- Closes the rear of a three-stage air cylinder on a spindle and forms its last stage.
- Datum: the front face, which meets the ring ahead. That ring's spigot, 55.9 mm across and 1.5 mm long, enters the cover.
- Piston: 6 mm thick, 6 mm stroke from the spigot back to the cover, sealed in a 55 mm bore. Its O-ring groove, 2.8 mm wide, is centred 3.5 mm behind its front.
- Air at 6 bar enters on the axis through a G1/8 fitting with 6 mm of thread.
- Four M4 socket screws on a 90 mm circle, heads 7 mm across and 4 mm high, hold the stack against 4.1 kN.
- The space ahead of the pistons breathes through an M5 filter, 8 mm across its flats, 41 mm from the axis and midway between two screws.
- Housing at most 110 mm in diameter. Coolant mist, one million strokes.
- 1,500 a year.

Spigot, stroke and piston put the end of the bore at 13.5 mm. The flange is 15 mm thick, so only 1.5 mm would close the cylinder. At 6 bar that wall would see about 0.75 × 0.6 × 27.5² / 1.5² = 150 MPa, too much for a million strokes in aluminium. A boss 7 mm high brings the wall to 8.5 mm and the stress to 5 MPa, and gives the G1/8 port its thread. At 68 mm wide the boss covers the whole bore, yet leaves room for the filter beside it.

The screw heads sit 9 mm behind the front face, 2 mm below the rim. Closed pockets 8.5 mm wide would leave only 0.75 mm of metal at the 100 mm outside, so I open them into notches. The air pulls on each screw with 1,025 N. Tightened to 2 N·m, a screw clamps with about 2 / (0.2 × 0.004) = 2,500 N, so the joint stays shut. Its head then presses on 22.6 mm² with about 110 MPa, well below the 275 MPa or so at which 6061-T6 yields.

The vent slot is no deeper than the widened 2.5 mm mouth of the bore, clear of the piston's O-ring.

The cover is turned, milled for the notches and anodised against coolant.

The model, in CadQuery:

```python
"""Rear cover."""

import cadquery as cq

EDGE = 0.3
M5 = (5, 0.8)
G18 = (9.73, 0.907)
M4_CLEAR = 4.5
REAR_D = 100
DRAW = 4
RUNNING_GAP = 2
STROKE = DRAW + RUNNING_GAP
BORE_D = 55
STAGE_L = 16
SPIGOT_L = 1.5
PISTON_L = 6
BORE_L = SPIGOT_L + STROKE + PISTON_L
CUP_D = BORE_D + 1
CUP_L = 2.5
VENT_W, VENT_CIRCLE, VENT_TAP, BOSS_D, BOSS_L = 7, 82, 8, 68, 7
END_L = 15
NOTCH_W = 8.5
NOTCH_AT = 9
TIES = range(45, 360, 90)
TIE_CIRCLE = 90


def core(thread):
    """Tap drill."""
    return round((thread[0] - thread[1]) * 20) / 20


def cylinder_cup():
    """Bore, vent and screw holes of one stage."""
    bore = (
        cq.Workplane("XZ")
        .polyline([
            (0, 0),
            (CUP_D / 2, 0),
            (CUP_D / 2, CUP_L),
            (BORE_D / 2, CUP_L + 1),
            (BORE_D / 2, BORE_L),
            (0, BORE_L),
        ])
        .close()
        .revolve(360, (0, 0, 0), (0, 1, 0))
    )
    vent = (
        cq.Workplane("XY")
        .center(-VENT_CIRCLE / 4, 0)
        .slot2D(VENT_CIRCLE / 2 + VENT_W, VENT_W)
        .extrude(CUP_L)
    )
    screws = (
        cq.Workplane("XY")
        .polarArray(TIE_CIRCLE / 2, TIES[0], 360, len(TIES))
        .circle(M4_CLEAR / 2)
        .extrude(STAGE_L)
    )
    return bore.union(vent).union(screws)


end = END_L + BOSS_L
body = (
    cq.Workplane("XY")
    .circle(REAR_D / 2)
    .extrude(END_L)
    .faces("<Z").edges().chamfer(EDGE)
    .faces(">Z").edges().chamfer(1)
)
boss = (
    cq.Workplane("XY", origin=(0, 0, END_L))
    .circle(BOSS_D / 2)
    .extrude(BOSS_L)
    .faces(">Z").edges().chamfer(1)
)
body = body.union(boss).cut(cylinder_cup())

# G1/8 release air port
port = cq.Workplane("XY", origin=(0, 0, BORE_L)).circle(G18[0] / 2).extrude(end - BORE_L)

# one breather vents all stages and the motor
breather = cq.Workplane("XY", origin=(-VENT_CIRCLE / 2, 0, END_L))
thread = breather.circle(M5[0] / 2).extrude(-VENT_TAP)
drill = (
    cq.Workplane("XY", origin=(-VENT_CIRCLE / 2, 0, END_L))
    .circle(core(M5) / 2)
    .extrude(-END_L)
)

notches = (
    cq.Workplane("XY", origin=(0, 0, NOTCH_AT))
    .polarArray(REAR_D / 2, TIES[0], 360, len(TIES))
    .slot2D(REAR_D - TIE_CIRCLE + NOTCH_W, NOTCH_W)
    .extrude(END_L)
)

result = body.cut(port).cut(thread).cut(drill).cut(notches)
```
